- This body holds the ball valve that lets air, or dry gas, back into a vacuum chamber. We need 20,000 a year.
- All distances are from the centre of its 14 mm ball.
- Air inlet side: a standard G1/4 female thread (ISO 228). The silencer supplied has a 7 mm stud and a 14.5 mm shoulder; users may fit a gas connection instead.
- The same side holds a PTFE seat, 12.06 mm across, pressed in with its back at 7.2 mm.
- Manifold side: an end cap, M16 x 1, tightens on the body at 10.5 mm.
- Stem, square to the flow: 5.96 mm, with a thrust washer resting at 8.5 mm, an 8.25 mm packing, and an M9 x 0.75 gland from 11.2 mm.
- The lever's flat, at 16 to 18.5 mm, needs a firm stop both open (pointing outward) and shut, 90° away. Its stop faces reach 10 mm from the stem axis.
- A hand may push 100 N, 64.5 mm from that axis.
- 20 mbar absolute, -20 to +60 °C.

A definite end at open and at shut calls for a solid stop on the body. Forging CW617N brass makes the lug, neck and barrel together; the seat recess, threads and bores are then machined.

One 7 mm thick lug does both jobs: the lever meets one flank when shut and the other when open. A 100 N push at the tip puts 6,450 ÷ 8.6 = 750 N on it. Acting 2.9 mm above the root, that is 750 × 2.9 ÷ 19.9 mm³ = 109 MPa. Forged CW617N yields at about 140 MPa. A 5 mm lug would take 750 × 2.9 ÷ 10.6 mm³ = 205 MPa, nearly half as much again as it can bear, and a full push at the very tip would bend it for good. The lever has to suit the 7 mm lug: its designer is asked to set both stop faces 3.5 mm from the stem axis, 1 mm further back than for a 5 mm lug, with as much steel behind them.

The G1/4 thread is 9 mm deep, 2 mm more than the silencer's stud, so the silencer seats on its shoulder. The end face is 20 mm from the ball. That leaves 0.8 mm of metal between the drill's cone and the seat recess, at the edge of the 7 mm bore.

The inlet end is an octagon, 16.5 mm across flats, which an adjustable spanner can hold while a gas fitting is tightened. Two of its corners lie on the parting plane, so every flat releases from the die.

The part in build123d (millimetres):

```python
"""Vent valve body."""

from math import radians, tan
from build123d import *

PIPE_D = 13.16
BORE = 7
DRILL_POINT, FORGE_DRAFT = 140, 4
MOUTH_X, MOUTH_D, STEP_X, BARREL_D = -10.5, 19.5, -3, 18.4
CAP_THREAD = 16
CAP_TAP = 6.8
CHAMBER_D, CHAMBER_X = 15, 5
SEAT_D = 12
SEAT_BACK = 7.2
NECK_D, NECK_Y = 11, 14.5
LUG_BACK, LUG_FRONT, LUG_Y = -10.3, -7.5, 18.5
LUG_T = 7  # takes a 100 N push at the lever's tip
BARB_END = 33
WAIST_X, WAIST_D, OCTAGON_X, OCTAGON_AF, VENT_END = 9, 16, 13, 16.5, 20
VENT_DRILL, VENT_TAP, VENT_DEPTH = 11.8, 9, 11.1  # ISO 228 G1/4; the silencer seats on its shoulder
STEM_D = 6
COLLAR_D = 8
COLLAR_Y = (9, 9.7)
THRUST_T = 0.5
PACKING_D = 8.25
GLAND_D = 9
GLAND_TAP = 3.8
GLAND_SINK = 9.5
THRUST_Y = COLLAR_Y[0] - THRUST_T
BARREL = [(MOUTH_D, MOUTH_X), (MOUTH_D, STEP_X - 0.3), (BARREL_D, STEP_X + 0.3)]
NECK_ROOT = [(NECK_D + 4.5, 4), (NECK_D, 10.2)]
SEAT_RECESS = [(SEAT_D + 0.3, CHAMBER_X), (SEAT_D, CHAMBER_X + 0.3), (SEAT_D, SEAT_BACK)]
CHAMBER = [(CHAMBER_D + 1.4, MOUTH_X), (CHAMBER_D, MOUTH_X + 0.7), (CHAMBER_D, CHAMBER_X), *SEAT_RECESS]


def turned(outline, axis=Axis.Z, mode=Mode.ADD, blends=(), radius=1):
    """Revolves an outline, closed to its axis, into the part being built; blends are the corners to round."""
    plane = Plane.YX if axis == Axis.X else Plane.XY if axis == Axis.Y else Plane.XZ
    ends = [(0, at) for d, at in (outline[-1], outline[0]) if d]
    with BuildSketch(plane) as half:
        Polygon(*[(d / 2, at) for d, at in outline], *ends, align=None)
        for d, at in blends:
            fillet(half.vertices().sort_by_distance((d / 2, at))[0], radius)
    revolve(half.sketch, axis, mode=mode)


def tapped(mouth, way, thread, tap_depth, drill, depth):
    """Outline of a tapped blind hole that ends in the drill's point."""
    point = drill / 2 / tan(radians(DRILL_POINT / 2))
    steps = [(thread, 0), (thread, tap_depth), (drill, tap_depth), (drill, depth), (0, depth + point)]
    return [(d, mouth + way * at) for d, at in steps]


def prism(plane, across_flats, length, sides=6, rotation=0, mode=Mode.ADD):
    with BuildSketch(plane) as flats:
        RegularPolygon(across_flats / 2, sides, major_radius=False, rotation=rotation)
    extrude(flats.sketch, length, mode=mode)


def body_blank(barrel, neck_stock=0):
    """A valve's barrel with its neck and stop lug."""
    with BuildPart() as blank:
        turned(barrel, Axis.X, blends=[(d, x) for d, x in barrel if d >= WAIST_D and MOUTH_X < x < OCTAGON_X])
        crown = [(0, NECK_Y + 1.5 * neck_stock)] if neck_stock else []
        turned([*NECK_ROOT, (NECK_D, NECK_Y + neck_stock), *crown], Axis.Y, blends=NECK_ROOT[1:], radius=3)
        with BuildSketch():
            Polygon((LUG_BACK, 8), (-3.5, 8), (-3.5, NECK_Y - 0.2), (LUG_FRONT, NECK_Y - 0.2), (LUG_FRONT, LUG_Y), (LUG_BACK, LUG_Y), align=None)
        extrude(amount=LUG_T / 2, both=True, taper=FORGE_DRAFT)
    return blank.part


def vent_blank(mouth, end, neck_stock=0):
    with BuildPart() as octagon:
        turned([(WAIST_D, OCTAGON_X), (OCTAGON_AF + 2, OCTAGON_X + 1.2), (OCTAGON_AF + 2, VENT_END - 1), (WAIST_D, VENT_END)], Axis.X)
        prism(Plane.YZ, OCTAGON_AF, VENT_END, 8, mode=Mode.INTERSECT)
    barrel = body_blank([*mouth, (BARREL_D, WAIST_X - 0.6), (WAIST_D, WAIST_X + 0.4), *end], neck_stock)
    with BuildPart() as blank:
        add([barrel, octagon.part])
    return blank.part


blank = vent_blank(BARREL, [(WAIST_D, VENT_END)])
port = tapped(VENT_END, -1, PIPE_D, VENT_TAP, VENT_DRILL, VENT_DEPTH)

with BuildPart() as body:
    add(blank)
    turned(CHAMBER, Axis.X, Mode.SUBTRACT)
    turned([(CAP_THREAD, MOUTH_X), (CAP_THREAD, MOUTH_X + CAP_TAP)], Axis.X, Mode.SUBTRACT)
    turned([(BORE, 0), (BORE, BARB_END)], Axis.X, Mode.SUBTRACT)
    if port:
        turned(port, Axis.X, Mode.SUBTRACT)
    turned([(STEM_D, 0), (STEM_D, THRUST_Y), (COLLAR_D, THRUST_Y), (COLLAR_D, THRUST_Y + 0.3), (PACKING_D, THRUST_Y + 0.3),
            (PACKING_D, NECK_Y - GLAND_TAP), (GLAND_D, NECK_Y - GLAND_TAP), (GLAND_D, NECK_Y - (GLAND_SINK - GLAND_D) / 2),
            (GLAND_SINK, NECK_Y)], Axis.Y, Mode.SUBTRACT)

result = body.part
```
